- Job: upper plate of a steel pedestal that carries a robot arm on a table.
- Datum: the arm's upright axis, and the table as z 0.
- Below: six upright steel walls, 6 mm thick, whose upper edges lie at z 93. Three have their outer faces 80 mm from the axis, facing 60°, 180° and 300°. The other three are 66 mm from it, facing 0°, 120° and 240°. All are welded to the part.
- Above: a flat plastic disc, 184 mm in diameter. Six M8 screws on an 84 mm circle, at 30° and every 60° from there, reach 9.5 mm below the disc and must find their thread in this part.
- Load: 180 N m, either tipping the arm or twisting it, when a joint's brake slips.
- Two people carry the pedestal with the arm, so weight counts.
- Quantity: 300 a year.

The screws decide the thickness. Tipping loads the worst one with 180 / (6 × 0.042 / 2) = 1.4 kN, and twisting asks 0.7 kN of each. A 10 mm plate takes the full 9.5 mm of thread, more than one screw diameter, without loose nuts and without a screw end standing out below.

S235 cut by laser suits a flat part that is welded all round; the six M8 holes are tapped afterwards.

The outline is a six-sided plate with faces alternately 78 and 64 mm from the axis, 2 mm inside the walls' outer faces. The plate therefore rests on 4 mm of each wall and leaves a 2 mm step outside for the weld. A round plate that covered all the walls would be heavier and would overhang the near ones. Nothing is cut from the middle, so the plate stays stiff between the screws.

The part in build123d (millimetres):

```python
"""Pedestal top."""

from build123d import *

PEDESTAL_H = 103
PEDESTAL_TOP_T = 10
PEDESTAL_NARROW = 80
PEDESTAL_WIDE = 66
PEDESTAL_PCD = 84


def round_about(r, angles, z=0):
    return [Rot(0, 0, a) * Pos(r, 0, z) for a in angles]


def spaced(count, start=0):
    return [start + 360 * k / count for k in range(count)]


PEDESTAL_UNDER = PEDESTAL_H - PEDESTAL_TOP_T
DISC_SCREWS = round_about(PEDESTAL_PCD / 2, spaced(6, 30))

with BuildPart() as part:
    with BuildSketch(Plane.XY.offset(PEDESTAL_UNDER)):
        RegularPolygon(PEDESTAL_NARROW - 2, 3, major_radius=False)
        RegularPolygon(PEDESTAL_WIDE - 2, 3, major_radius=False, rotation=60, mode=Mode.INTERSECT)
        with Locations(DISC_SCREWS):
            Circle(4, mode=Mode.SUBTRACT)
    extrude(amount=PEDESTAL_TOP_T)

result = part.part
```
